When a loaded cart rolls out of the blasting cabinet, two of these parts stop it at the end of its rails.

Measure from the cart's centreline, the rails' top and the outer face of the cart's end tube. Each rail is centred at 275 mm and ends at a steel stop, 50 mm wide and 15 high above the rail. The part carries a rubber pad, 40 wide, 30 high and 10 thick, that meets the stop squarely.

The end tube lies 55 to 95 mm above the rail and ends 245 from the centreline. The wheel beside it, 26 wide and centred on the rail, reaches 31 mm beyond the tube's face. On its way out the part passes a notch in the wall, from 220 to 292, with its floor level with the rail.

At 0.3 m/s the 141 kg bring ½ x 141 x 0.3² = 6.3 J, shared by the pair. Expect slurry. 100 a year.

The stop stands in line with the wheel, while the tube ends inboard of it. The buffer must therefore reach forward past the wheel and then sideways, which is the shape of an angle. I saw it from 50 x 50 x 5 stainless 304 angle, with no further machining.

One leg runs back to the tube's face, the other faces the stop. Behind the facing leg remain 50 - 5 - 31 = 14 mm to the wheel.

The piece is 91 mm long and hangs to 4 mm above the rail, so it overlaps the 15 mm stop by 11. Its top is level with the tube's, which gives the weld the tube's whole height.

Across the cart it lies from 236 to 286 mm. That leaves 16 and 6 mm to the notch's sides. As the legs are equal and the ends square, the same piece fits left and right.

The part in OpenSCAD (millimetres):

```openscad
// Cart buffer. It stands on z = 0 with its heel on the z axis, and its legs run along +x and +y.
// On the cart the origin lies 236 from the centreline, 4 above the rail and 50 out from the end tube's face.

$fn = 96;

SILL_TOP = 925;
ANGLE = 50;
ANGLE_T = 5;
RAIL_H = 25;
RAIL_TOP = SILL_TOP + RAIL_H;
WHEEL_D = 90;
AXLE_D = 20;
AXLE_Z = RAIL_TOP + WHEEL_D / 2;
CART_Z = AXLE_Z + AXLE_D / 2;  // underside of the frame
CART_TUBE = 40;
BUFFER_LOW = RAIL_TOP + 4;
BUFFER_H = CART_Z + CART_TUBE - BUFFER_LOW;

// The section of an equal angle with its heel at the origin, one leg along +x and one along -y.
module angle_section(leg, wall) {
    polygon([[0, 0], [leg, 0], [leg, -wall], [wall, -wall], [wall, -leg], [0, -leg]]);
}

linear_extrude(height = BUFFER_H)
    rotate(90)
        angle_section(ANGLE, ANGLE_T);
```
